Each crank in a gearbox turns in two taper roller bearings, which need 0.01 to 0.03 mm of preload although the parts between them add up differently every time. The piece wanted here takes up that difference behind the last bearing cup, inside a 46.98 mm bore, between the cup's back, which is flat from 36.4 to 45 mm across, and a 47 × 1.75 bore circlip. The space is 1.5 mm nominally and ranges from 1.0 to 1.9 mm. About 3.5 kN of thrust passes through it at start, nothing turning may touch it, and 9,000 are used a year.

End play is read on the assembled crank, so the answer is a stock of flat rings in close steps of thickness. They are stamped from C45, hardened so that the circlip does not dent them, and ground on both faces in grades of 0.01 mm from 1.0 to 1.9 mm. The nominal ring is 1.5 mm.

An outside diameter of 46.8 mm drops into the bore with 0.18 mm of play and keeps the ring central. The 37 mm bore is slightly wider than the cup's small end, so rollers and cage cannot reach it.

The ring covers nearly all of the cup's flat back. Thrust presses it at 3,500 N / 515 mm² = 7 MPa.

The part in CadQuery (millimetres):

```python
"""Cup shim."""

import cadquery as cq

CUP_SHIM_OD, CUP_SHIM_BORE, CUP_SHIM_T = 46.8, 37, 1.5  # behind the last cup, ground to grade (1.0 to 1.9) for 0.01 to 0.03 of preload
outer = CUP_SHIM_OD
bore = CUP_SHIM_BORE
thickness = CUP_SHIM_T

ring = cq.Workplane("XY").circle(outer / 2).circle(bore / 2).extrude(thickness)

result = ring
```
